A fused switch unit for overhead busway feeds one three-phase load. Each phase ends in a lug, where the installer lands the outgoing cable.

- Carry 400 A continuously at 600 V AC, indoors, to UL 486.
- Take one 600 kcmil cable, about 22.7 mm over its strands. It arrives parallel to the terminal, from the terminal's free end.
- Let the installer clamp and release the cable from the front, square to the terminal.
- Sit flat on a tinned copper terminal 48 mm wide. Two M8 studs stand on it, 23 mm apart across its width and 46 mm from its free end. Each takes an 18 mm conical washer and a nut 13 mm across flats.
- Stay clear of the fuse blade, which starts 31 mm beyond the studs, away from the cable.
- We need 4,500 a year.

The lug has to join a thick cable to a flat terminal and still leave room for a spanner on two nuts. An L-shaped section does both: a 10 mm tang for the studs and a barrel 32 mm long and 58 mm high for the cable. It is extruded in 6101-T6, a conductor alloy, and sawn to 44 mm, so only holes remain to be made. Tin plating keeps oxide off the seat and the bore.

The 24 mm bore leaves 1.3 mm for the cable. It runs 1 mm above the tang, so the drill doesn't cut into it. An M20 set screw comes in from the front, with 23 mm of thread above the bore.

The 9 mm stud holes lie 14 mm from the barrel, which leaves 5 mm beside each washer. Even if all the current crossed the tang at these holes, it would be 400 / (26 × 10) = 1.5 A/mm².

The model, in OpenSCAD:

```openscad
// Load lug.

$fn = 96;

CLEAR_M8 = 9;
LUG_W = 44;
LUG_TANG = 28;
LUG_BARREL = 32;
LUG_H = 58;
LUG_T = 10;
LUG_BORE = 24;
LUG_STUD = 11.5;
LUG_SCREW = 20;

module lug_section(tang, barrel, height, thick) {
    back = -tang / 2 - barrel;
    polygon([
        [tang / 2, 0], [tang / 2, thick], [-tang / 2, thick],
        [-tang / 2, height], [back, height], [back, 0]
    ]);
}

module make_lug(width, tang, barrel, height, thick, bore, screw) {
    middle = -(tang + barrel) / 2;
    bore_y = thick + 1 + bore / 2;
    difference() {
        linear_extrude(width, center = true)
            lug_section(tang, barrel, height, thick);
        translate([middle, bore_y, 0])
            rotate([0, 90, 0])
                cylinder(d = bore, h = 2 * barrel, center = true);
        translate([middle, height, 0])
            rotate([-90, 0, 0])
                cylinder(d = screw, h = 2 * (height - bore_y), center = true);
    }
}

difference() {
    make_lug(width = LUG_W, tang = LUG_TANG, barrel = LUG_BARREL, height = LUG_H,
             thick = LUG_T, bore = LUG_BORE, screw = LUG_SCREW);
    for (z = [-LUG_STUD, LUG_STUD])
        translate([0, LUG_T / 2, z])
            rotate([-90, 0, 0])
                cylinder(d = CLEAR_M8, h = LUG_T + 6, center = true);
}
```
